Each small air cylinder we sell must show its type and pressure limit where a fitter can read them in the machine. About 1,500 are needed a year.
- Place: the flat top of the body, anodised aluminium, 43.3 × 28.6 mm with lightly broken edges.
- It gets touched with greasy fingers and wiped, indoors.
- It may add no more than 0.5 mm to the height.
- It is put on last, by hand, after the leak test.
- The text comes later, so leave the surface plain.

Greasy fingers and wiping would spoil paper, so this is self-adhesive polyester film, 0.1 mm thick. It is cut on a steel-rule die, which is a cheap tool for 1,500 a year.

At 30 × 21.6 mm it covers about half of the body's top, with room for a few lines of readable text. It is 13 mm shorter and 7 mm narrower than the face, which leaves room to place it by hand clear of the broken edges, where film would start to lift.

The corners are rounded to 1.6 mm, because a sharp corner is the first to catch when the body is wiped. The surface is left plain for printing.

The part in FreeCAD (millimetres):

```python
"""Label."""

import FreeCAD as App
import Part
from FreeCAD import Vector

LABEL_L, LABEL_W, LABEL_T, LABEL_R = 30, 21.6, 0.1, 1.6

label = Part.makeBox(LABEL_L, LABEL_W, LABEL_T, Vector(-LABEL_L / 2, -LABEL_W / 2, 0))
corners = [
    e for e in label.Edges
    if e.BoundBox.ZLength > LABEL_T / 2
    and abs(e.CenterOfMass.z - LABEL_T / 2) < 1e-4
]
label = label.makeFillet(LABEL_R, corners)

result = label
Part.show(result)
```
